Turning a knob on a mower raises or lowers its cutting motor: a drum with a coarse thread turns inside the motor's cup, and this part makes the cup follow. From the common axis, the drum's surface lies at up to 25.7 mm, and its thread, 3 mm thick in height with a lead of 45 mm, reaches out to 30.5 mm. The cup's glass-filled nylon wall runs from 32.3 mm to a flat at 35.2 mm, may be pierced, and has a rib on each side of the flat, 11 mm apart and 37.6 mm from the axis. If the mower grounds on its cutter, 92 N acts along the axis; 30,000 are needed a year.

The thread has to be held from above and below, so two round pegs take it between them. Pegs moulded inside the cup would catch on its core. These stand on a separate plate, pass through the wall from outside once the drum is in place, and are welded there. The part is therefore of the same glass-filled nylon as the cup.

The thread climbs at about 14°. With 4 mm pegs at 7.3 mm centres the gap across it is 7.3 x cos 14° - 4 = 3.1 mm, for a thread 2.9 mm thick in that direction. The play is under 0.2 mm.

The pegs reach in to 27 mm, well over the thread and clear of the drum. With 92 N on one peg, 3.3 mm inside the wall, the bending stress is 92 x 3.3 / 6.3 = 48 MPa, which the material bears.

The plate is 9 mm wide and 2 mm thick, and so stays between the ribs and below their tops.

A plain plate would meet the cup's flat over 104 mm², and an ultrasonic weld would take there only in patches. So a pointed ridge runs round each peg and melts first, 0.5 mm high and 1 mm wide at its foot; the 2.5 mm of plate beside each peg has room for it. Melted, the two ridges make a film of 9.4 / 104 = 0.1 mm, and the plate's back still lies 0.3 mm below the ribs' tops.

The part in build123d (millimetres):

```python
"""Cam follower. Two pegs on a plate that is welded to the cup: they pass through its wall, and take the cam's thread between them.
Z is the common axis, with its zero on the ground when the mower is set to cut at 40 mm."""

import math
from build123d import *

DRAFT = 1.5
CAM_PIN_D, CAM_PIN_R, CAM_PIN_Z, FOLLOWER_R, FOLLOWER_T, FOLLOWER_W = 4, 27, (148.3, 155.6), 35.2, 2, 9
RIDGE_R, RIDGE_H, RIDGE_W = 3, 0.5, 1       # round each peg, drawn as moulded; it melts into the weld on the cup's flat


def outline(corners, inset=0.0, z=0.0):
    """A closed line through corners (x, y, radius), moved inward by inset."""
    points = [Vector(c[0], c[1], z) for c in corners]
    sense = math.copysign(1, sum(a.cross(b).Z for a, b in zip(points, points[1:] + points[:1])))
    edges, ends = [], []
    for k, p in enumerate(points):
        before, after = (p - points[k - 1]).normalized(), (points[(k + 1) % len(points)] - p).normalized()
        n0, n1 = (Vector(-d.Y, d.X) * sense for d in (before, after))
        p, turn = p + (n0 + n1) * (inset / (1 + n0.dot(n1))), math.atan2(before.cross(after).Z, before.dot(after))
        r = max(corners[k][2] - inset * math.copysign(1, turn * sense), 0.3) if len(corners[k]) > 2 and corners[k][2] else 0
        reach = r * math.tan(abs(turn) / 2)
        ends.append((p - before * reach, before, p + after * reach))
    for k, (start, way, end) in enumerate(ends):
        edges.append(Edge.make_line(ends[k - 1][2], start))
        if (end - start).length:
            edges.append(Edge.make_tangent_arc(start, way, end))
    return Wire(edges)


def turned(profile, centre=(0, 0), at=Plane.XY):
    """A round body from its half section (r, z, radius)."""
    section = Face(outline(profile)).rotate(Axis.X, 90)
    return at * (Pos(*centre) * Solid.revolve(section, 360, Axis.Z))


CAM_PIN_PLANE = Plane((0, 0, 0), (0, -1, 0), (-1, 0, 0))

with BuildPart() as follower:
    with BuildSketch(CAM_PIN_PLANE.offset(FOLLOWER_R)):
        with Locations((0, sum(CAM_PIN_Z) / 2)):
            SlotCenterToCenter(CAM_PIN_Z[1] - CAM_PIN_Z[0], FOLLOWER_W, rotation=90)
    extrude(amount=FOLLOWER_T, taper=DRAFT)
    pin = [(0, CAM_PIN_R), (CAM_PIN_D / 2 - 0.4, CAM_PIN_R), (CAM_PIN_D / 2, CAM_PIN_R + 0.4), (CAM_PIN_D / 2, FOLLOWER_R), (0, FOLLOWER_R)]
    add([turned(pin, (0, z), CAM_PIN_PLANE) for z in CAM_PIN_Z])
    ridge = [(RIDGE_R - RIDGE_W / 2, FOLLOWER_R), (RIDGE_R, FOLLOWER_R - RIDGE_H), (RIDGE_R + RIDGE_W / 2, FOLLOWER_R)]
    add([turned(ridge, (0, z), CAM_PIN_PLANE) for z in CAM_PIN_Z])

result = follower.part
```
